Some 4,600 times an hour, a horizontal steel cone passes over this part and drives it down by 5 mm to push a needle off a drum. A spring brings it back. Depths are below the cone's axis. At rest the part touches the cone's 4 mm nose, at 2 mm.

Its bronze guide begins at 8 mm with a 12 mm bore, 25 mm deep, and goes on as an 8 mm bore down to 38 mm. The spring, 11 mm across, stands on the step between the bores and needs 17 mm at rest. Below, the part carries an M5 x 20 spring plunger, whose nose must sit at about 46 mm and be adjustable. Spring and plunger load it with about 11 N. A thin film of grease is allowed. Forty are made a year.

Loads are small, but 4,600 strokes an hour make wear the issue. I turn the part from 42CrMo4, harden its top to 50 HRC and grind head and stem, which run in the bronze with 0.04 mm of play.

It has two diameters. A 12 mm head, 14 mm long, leaves the 17 mm that the spring needs above the step. An 8 mm stem goes on through the spring and the lower bore. Guided at both ends of a 30 mm length, the part can't tilt much under the cone's side push.

The top is rounded with a 5.5 mm radius, so the cone meets a curve and never an edge. The stem ends 38.5 mm below the axis. An M5 thread 15 mm deep takes the plunger: about 12 mm is engaged at the set height, and the rest is for adjustment. The wall round the thread is 1.5 mm, enough for 11 N.

The part in build123d (millimetres):

```python
"""Ejector. Origin at the top of its dome. The plunger in its stem presses the needle's free end into the seat, which levers the other end off the drum."""

import math
from build123d import *

Z = Vector(0, 0, 1)
FOOTED = (Align.CENTER, Align.CENTER, Align.MIN)
PITCH = {3: 0.5, 4: 0.7, 5: 0.8, 6: 1, 8: 1.25, 10: 1.5, 12: 1.75, 16: 2, 24: 3}
TAP_DRILL = {3: 2.5, 4: 3.3, 5: 4.2, 6: 5, 8: 6.8, 10: 8.5, 12: 10.2, 16: 14, 24: 21}
DRILL_POINT = 140
LEAD_IN = 0.5
EJECTOR_D = 8
EJECTOR_L = 36.5
EJECTOR_HEAD = 12
EJECTOR_HEAD_H = 14
PLUNGER_D = 5


def facing(at, way, across=None):
    """A place at a point, with its z along way."""
    return Plane(origin=at, x_dir=across, z_dir=way).location


def pegs(points, way, d, length, mode=Mode.ADD):
    with Locations(*[facing(p, way) for p in points]):
        Cylinder(d / 2, length, align=FOOTED, mode=mode)


def bores(points, way, d, depth):
    pegs(points, way, d, depth, Mode.SUBTRACT)


def cones(points, way, d0, d1, depth):
    with Locations(*[facing(p, way) for p in points]):
        Cone(d0 / 2, d1 / 2, depth, align=FOOTED, mode=Mode.SUBTRACT)


def drilled(points, way, d, depth):
    """Blind holes that end in the drill's point."""
    bores(points, way, d, depth)
    cones([Vector(p) + way * depth for p in points], way, d, 0, d / 2 / math.tan(math.radians(DRILL_POINT / 2)))


def tapped(points, way, m, depth):
    """Blind threads, drilled two pitches deeper."""
    drilled(points, way, TAP_DRILL[m], depth + 2 * PITCH[m])
    bores(points, way, m, depth)


def outline(points, plane=Plane.XY, corners=(), radius=0):
    """A polygon, with the corners of those numbers rounded."""
    with BuildSketch() as sketch:
        Polygon(*points, align=None)
        if corners:
            fillet([sketch.vertices().sort_by_distance((*points[k], 0))[0] for k in corners], radius)
    return plane * sketch.sketch


stem, head = EJECTOR_D / 2 - 0.02, EJECTOR_HEAD / 2 - 0.02
with BuildPart() as part:
    shape = [(0, -EJECTOR_L), (stem - LEAD_IN, -EJECTOR_L), (stem, LEAD_IN - EJECTOR_L), (stem, -EJECTOR_HEAD_H), (head, -EJECTOR_HEAD_H), (head, 0), (0, 0)]
    revolve(outline(shape, Plane.XZ, (5,), EJECTOR_HEAD / 2 - 0.5), Axis.Z)
    tapped([(0, 0, -EJECTOR_L)], Z, PLUNGER_D, 15)

result = part.part
```
